A vise's clamp screw needs something to push against. This part links it to an anchor pin through the vise's rail, and swings on that pin. Lengths in mm run from the pin's axis, widths from the vise's mid-plane.

- To straddle: the rail, 9 thick, and the jaw's neck, 8.5 thick, which reaches 43 from the pin.
- Pin: shank 4.88 diameter and 16.1 long under the head, then an M4 x 0.5 tail 3.5 long, its first 1.2 a relief. The shank must carry the load, and the head must not pinch the part.
- Clamp screw: M5 x 0.8, 21 long under its knob, unthreaded for the last 3.6. Its tip works between 32 and 40.9 from the pin.
- Recesses in the jaw's faces: 16.5 wide, for a swing from 39 to 53° to the rail.
- Pull: 4.8 kN.
- On the table side, nothing beyond 11 from the mid-plane.
- Flushing water. 600 a year.

I make this a fork, milled from stainless 420 bar and hardened to about 48 HRC, which keeps it tough. The slot is 9.2 mm wide, for a free fit over the rail. Two 5 mm legs bring the outside to 9.6 mm from the mid-plane, within the 11. Beside the pin, a leg carries 2.4 kN on (9 - 4.9) x 5 = 20.5 mm², about 120 MPa.

The 7 mm bridge lies from 46 to 53 mm. There it clears the jaw's neck, and the screw's thread fills it when the tip is farthest out. The slot's root has 3.5 mm corners, because that is where legs and bridge bend.

The pin's bore is 4.9 mm, ground in line after hardening. It runs through one leg and 1.8 mm into the other, 16.0 mm in all, and goes on as the M4 thread. The 16.1 mm shank seats there with its head 0.1 mm clear, so the fork still swings.

The part in OpenSCAD (millimetres):

```openscad
// Yoke. Origin: on the pin's axis; the clamp screw lies along z.

$fn = 96;
eps = 0.01;

HOLE_D = 5;
YOKE_L = 53; // its length counts from the pin
YOKE_W = 9;
BRIDGE = 7;
LEG = 5;
SLOT_W = 9.2;
SLOT_R = 3.5;
YOKE_T = SLOT_W + 2 * LEG;
YOKE_CHAMFER = 0.4;
PIN_BORE = HOLE_D - 0.1;
PIN_SEAT = 1.8; // the shoulder seats so deep in the rear leg
PIN_FLOAT = 0.1; // and the head stays clear
PIN_THREAD = 4;
SHANK_L = PIN_FLOAT + LEG + SLOT_W + PIN_SEAT;
CLAMP_D = 5;

module outline() {
    circle(d = YOKE_W);
    translate([-YOKE_W / 2, 0])
        square([YOKE_W, YOKE_L]);
}

module body() {
    rotate([90, 0, 0])
        hull() {
            linear_extrude(YOKE_T - 2 * YOKE_CHAMFER, center = true)
                outline();
            linear_extrude(YOKE_T, center = true)
                offset(delta = -YOKE_CHAMFER)
                    outline();
        }
}

module slot() {
    rotate([90, 0, 90])
        linear_extrude(2 * YOKE_W, center = true)
            offset(r = SLOT_R)
                offset(delta = -SLOT_R)
                    square([SLOT_W, 2 * (YOKE_L - BRIDGE)], center = true);
}

// ground, with a tapped end
module pin_hole() {
    translate([0, -YOKE_T / 2 - eps, 0])
        rotate([-90, 0, 0]) {
            cylinder(d = PIN_BORE, h = SHANK_L - PIN_FLOAT + eps);
            cylinder(d = PIN_THREAD, h = YOKE_T + 2 * eps);
        }
}

module clamp_hole() {
    translate([0, 0, YOKE_L - BRIDGE - SLOT_R])
        cylinder(d = CLAMP_D, h = BRIDGE + SLOT_R + eps);
}

module yoke() {
    difference() {
        body();
        slot();
        pin_hole();
        clamp_hole();
    }
}

yoke();
```
